Could you draw the right-hand return spring for our cuticle nipper? It is a leaf on the inside of the handle, and it has to hook into a leaf coming from the left.

Zero is the screw axis on the handle's pad, which is about 6 mm across; y runs toward the joint and x away from the pad. An M2.5 screw with a 5 mm head holds it. The handle, 6 to 7.5 mm wide along the spring, rises to x = 3.5 at y = -16.

The left leaf is 0.5 mm thick and 6 mm wide. It crosses yours at x = 7.9, y = 31.7, at 104 degrees, and has a closed notch there, 1.9 mm wide and 1.3 mm long. The two must push on each other without slipping sideways or coming unhooked. Shutting the tool presses the crossing 4 mm toward the pad, on top of 1.5 mm of preload, and the force should stay below 10 N.

Yearly need is 100,000. Expect water, and steam at 134 °C.

Hooking and pushing are separate jobs, so the free end has a feature for each. Two shoulders, just short of the crossing, bear on the left leaf beside its notch and carry the thrust. Between them a 1.5 mm tab goes through the 1.9 mm notch, with 0.2 mm free on each side, and bends over by 60 degrees behind it, so it can't pull out.

The tab's inside bend radius is 2 mm, four thicknesses, because hard strip cracks in a tight bend. The strip is 301 stainless, which stands the steam, blanked and formed in a progressive die.

The spring itself is 0.5 mm thick and 6 mm wide. Over its free arm of 30 mm, 5.5 mm of movement strains it 0.46 percent, a little under yield, and gives about 7.4 N. The arm leaves a 5.6 mm flat under the screw head on a 37.5 mm radius. Behind the screw, an 18 mm radius turns the tail along the rising handle, where its rounded end presses.

In the open tool the arm sits at 20 degrees on a 45 mm radius, and a spring formed to that would have none of the 1.5 mm preload. So the free arm is bent further, 24 degrees on a 37.5 mm radius, which puts the crossing 1.5 mm further from the pad. The model shows the spring free, as it leaves the die.

The model, in CadQuery:

```python
"""Tabbed leaf, with its arm free, as it is formed.

Zero is the nipper's pivot, not the screw axis, which meets the pad at x = 16.86, y = -48.50.
The brief's y leans 24 degrees to the left of y here, and its x points left and down.
The leaf is drawn on the left handle and mirrored to the right one at the end.
"""

from math import radians, sin, tan
import cadquery as cq


def place(x, y, angle=0):
    """A frame at x, y, turned about z."""
    return cq.Location((x, y, 0), (0, 0, 1), angle)


def spot(frame, x, y):
    """The sketch point at x, y in a frame."""
    return (frame * place(x, y)).toTuple()[0][:2]


SWING = 16  # from open to shut
CHEEK_REAR = -8.7
CROTCH, SPLAY = (0.2, CHEEK_REAR), 24
SCREW_AT = 43.3
PAD = 0.6
LEAF_THICK = 0.5
LEAF_WIDTH, LEAF_HOLE = 6, 2.7
SEAT = 2.8  # flat on each side of the screw
ARM_R, ARM_BEND = 45, 20  # as the arm sits in the open tool
FREE_R, FREE_BEND = 37.5, 24  # as it is formed, on the same length of strip, for the preload
TAIL_R, TAIL_BEND, TAIL = 18, 18, 8  # its end presses on the handle
TAB_NECK, TAB_R, TAB_BEND, TAB_END = 0.2, 2.25, 60, 0.7
TAB_WIDTH = 1.5
TAIL_CORNER_R, LEAF_CORNER_R = 1.5, 0.25
ON_SHANK = place(*CROTCH, -SPLAY)  # y along the inner face toward the joint, x out of it
ON_SEAT = ON_SHANK * place(PAD, -SCREW_AT)
MID_SEAT = ON_SEAT * place(LEAF_THICK / 2, 0)  # on the middle of the strip
ON_TAIL = MID_SEAT * place(TAIL_R, -SEAT, TAIL_BEND) * place(-TAIL_R, 0)
ON_SITTING_ARM = MID_SEAT * place(ARM_R, SEAT, -ARM_BEND) * place(-ARM_R, 0)  # sets the arm's length only
ON_ARM = MID_SEAT * place(FREE_R, SEAT, -FREE_BEND) * place(-FREE_R, 0)
HALF_VEE = radians(SPLAY + ARM_BEND + SWING / 2)
ARM = -spot(place(0, 0, -SWING / 2) * ON_SITTING_ARM, 0, 0)[0] / sin(HALF_VEE)
SHOULDER = LEAF_THICK / 2 * tan(HALF_VEE)  # from the crossing back to where the leaves touch
ON_SHOULDER = ON_ARM * place(0, ARM - SHOULDER)
ON_TAB = ON_ARM * place(TAB_R, ARM + TAB_NECK, -TAB_BEND) * place(-TAB_R, 0)


def corners(strip, *points):
    """The short edges through a strip at these places along it."""
    return strip.edges().filter(
        lambda e: abs(e.Length() - LEAF_THICK) < 0.01
        and any(abs(e.Center().x - x) < 0.01 and abs(e.Center().y - y) < 0.01 for x, y in points)
    )


# A strip that lies on the left handle, from its tail over the screw to the crossing
half = LEAF_THICK / 2
strip = (
    cq.Workplane("XY")
    .moveTo(*spot(ON_TAIL, -half, -TAIL))
    .lineTo(*spot(ON_TAIL, -half, 0))
    .tangentArcPoint(spot(MID_SEAT, -half, -SEAT), relative=False)
    .lineTo(*spot(MID_SEAT, -half, SEAT))
    .tangentArcPoint(spot(ON_ARM, -half, 0), relative=False)
    .lineTo(*spot(ON_ARM, -half, ARM + TAB_NECK))
    .tangentArcPoint(spot(ON_TAB, -half, 0), relative=False)
    .lineTo(*spot(ON_TAB, -half, TAB_END))
    .lineTo(*spot(ON_TAB, half, TAB_END))
    .lineTo(*spot(ON_TAB, half, 0))
    .tangentArcPoint(spot(ON_ARM, half, ARM + TAB_NECK), relative=False)
    .lineTo(*spot(ON_ARM, half, 0))
    .tangentArcPoint(spot(MID_SEAT, half, SEAT), relative=False)
    .lineTo(*spot(MID_SEAT, half, -SEAT))
    .tangentArcPoint(spot(ON_TAIL, half, 0), relative=False)
    .lineTo(*spot(ON_TAIL, half, -TAIL))
    .close()
    .extrude(LEAF_WIDTH / 2, both=True)
)
screw_hole = (
    cq.Workplane(cq.Plane(ON_SEAT))
    .transformed(rotate=(0, 90, 0))
    .circle(LEAF_HOLE / 2)
    .extrude(2 * LEAF_THICK, both=True)
)
strip = strip.cut(screw_hole)
strip = corners(strip, spot(ON_TAIL, 0, -TAIL)).fillet(TAIL_CORNER_R)

beside_tab = (
    cq.Workplane(cq.Plane(ON_SHOULDER))
    .pushPoints([(0, 0, side * (TAB_WIDTH + LEAF_WIDTH) / 2) for side in (1, -1)])
    .box(8, 5, LEAF_WIDTH, centered=(True, False, True))
)
part = strip.cut(beside_tab)
part = corners(part, spot(ON_SHOULDER, 0, 0), spot(ON_TAB, 0, TAB_END)).fillet(LEAF_CORNER_R)

result = part.mirror("YZ")
```
